This piece closes the lower end of a small air cylinder and feeds air under the piston. Datum: cylinder axis in the body's lower face, z up, x to the rear; mm.
- Body: section 40 (x) by 35, bore 20 with a lead-in, M3 threads at x ±16, y ±13.5.
- O-ring 16x2 to seal in the bore.
- Rubber disc, 17 outside, 9 inside, 2 thick, with a radial gap; the piston's underside lands on it at z 7.1.
- M5 fitting or plug, front and rear, on y 0 at z -4; heads 8 across.
- Position switches slide up from below into side slots at x ±9, both sides: slots up to 4.6 deep, switches up to 6.5 wide with square feet.
- Pressure 6 bar, 188 N on the bore.
- Weld-shop dust.
- Quantity: 1,200 a year.

188 N over four M3 screws is 47 N each, so strength decides little here and 6061-T6 is enough. The cap is milled in one set-up from the spigot side, then turned over for the underside and the ports.

The plate is 9.5 mm thick: an 8 mm plug head centred at z -4 needs metal down to z -8. The 19.9 mm spigot rises 5 mm into the bore. Its groove is 16.6 mm across at the floor, which squeezes the 2 mm cord by 0.3 mm. A 9 mm stub, 1 mm high, centres the rubber disc.

Airways of 3 mm meet in the middle, and a 4 mm riser takes the air up through the stub. The disc's gap spreads it while the piston still rests there.

The switch notches are 6.8 mm wide and 5.6 mm deep. A milling cutter leaves round corners, and the extra 1 mm of depth keeps them clear of square-footed switches.

The part in build123d (millimetres):

```python
"""End cap."""

from math import radians, tan
from build123d import *

WIDTH = 35
DEPTH = 40
EDGE = 1
PORT_DEEP, AIRWAY_D = 5.5, 3  # M5 ports, joined by an airway: the front one is plugged, the rear one takes the fitting
SLOT_PITCH = 18
BIG_GROOVE_D = 16.6
BIG_GROOVE_W = 2.65
CAP_T, CAP_PORT_Z = 9.5, -4
CAP_NOTCH_W, CAP_NOTCH_R, CAP_NOTCH_DEEP = 6.8, 1.7, 5.6  # deeper than the slots, so that the round corners clear a square-footed switch
CAP_SCREW_X = 16
CAP_SCREW_Y = 13.5
CAP_HOLE_D = 3.4
SPIGOT_D, SPIGOT_L, SPIGOT_GROOVE_Z, RISER_D, RISER_Z = 19.9, 5, 1, 4, -5.5
BUMPER_BORE = 9
STUB_L = 1
THREADS = {3: (0.5, 2.5), 4: (0.7, 3.3), 5: (0.8, 4.2), 6: (1, 5)}
POINT = 140
LEAD = 0.3
BREAK = 0.2


def mouth(at, into):
    """The place of a hole that starts at this point and runs along into."""
    return Plane(origin=at, z_dir=-Vector(into)).location


def tap_drill_depth(size, deep):
    return deep + 1.6 * THREADS[size][0]


def turned(points):
    """The solid that a half section of (radius, z) points sweeps about z."""
    with BuildPart() as solid:
        with BuildSketch(Plane.XZ):
            Polygon(*points, align=None)
        revolve(axis=Axis.Z)
    return solid.part


def drilled(d, deep, lead=0.0):
    """A blind hole below z = 0, with its drill point."""
    rim = [(d / 2 + lead, 0), (d / 2, -lead)] if lead else [(d / 2, 0)]
    return turned([(0, 0), *rim, (d / 2, -deep), (0, -deep - d / 2 / tan(radians(POINT / 2)))])


def tapped(size, deep, point=POINT):
    """A blind thread below z = 0, with its countersink and the end of its tap drill."""
    r, core, end = size / 2, THREADS[size][1] / 2, tap_drill_depth(size, deep)
    return turned([(0, 0), (r + BREAK, 0), (r, -BREAK), (r, -deep), (core, -deep), (core, -end), (0, -end - core * tan(radians(90 - point / 2)))])


def cap_outline():
    """Seen from above: the body's section, with notches through which the switches slide in."""
    with BuildSketch() as outline:
        Rectangle(DEPTH, WIDTH)
        chamfer(outline.vertices(), EDGE)
        with GridLocations(SLOT_PITCH, WIDTH, 2, 2):
            RectangleRounded(CAP_NOTCH_W, 2 * CAP_NOTCH_DEEP, CAP_NOTCH_R, mode=Mode.SUBTRACT)
    return outline.sketch


r, groove_top = SPIGOT_D / 2, SPIGOT_GROOVE_Z + BIG_GROOVE_W
with BuildPart() as cap:
    extrude(cap_outline(), -CAP_T)
    chamfer(cap.edges().group_by(Axis.Z)[-1], BREAK)
    add(turned([(0, 0), (r, 0), (r, SPIGOT_GROOVE_Z), (BIG_GROOVE_D / 2, SPIGOT_GROOVE_Z), (BIG_GROOVE_D / 2, groove_top), (r, groove_top),
                (r, SPIGOT_L - LEAD), (r - LEAD, SPIGOT_L), (BUMPER_BORE / 2, SPIGOT_L), (BUMPER_BORE / 2, SPIGOT_L + STUB_L), (0, SPIGOT_L + STUB_L)]))
    with GridLocations(2 * CAP_SCREW_X, 2 * CAP_SCREW_Y, 2, 2):
        Hole(CAP_HOLE_D / 2)
    with Locations(*[mouth((way * DEPTH / 2, 0, CAP_PORT_Z), (-way, 0, 0)) for way in (-1, 1)]):
        add(tapped(5, PORT_DEEP), mode=Mode.SUBTRACT)
        add(drilled(AIRWAY_D, DEPTH / 2), mode=Mode.SUBTRACT)
    with Locations((0, 0, SPIGOT_L + STUB_L)):
        add(drilled(RISER_D, SPIGOT_L + STUB_L - RISER_Z), mode=Mode.SUBTRACT)

result = cap.part
```
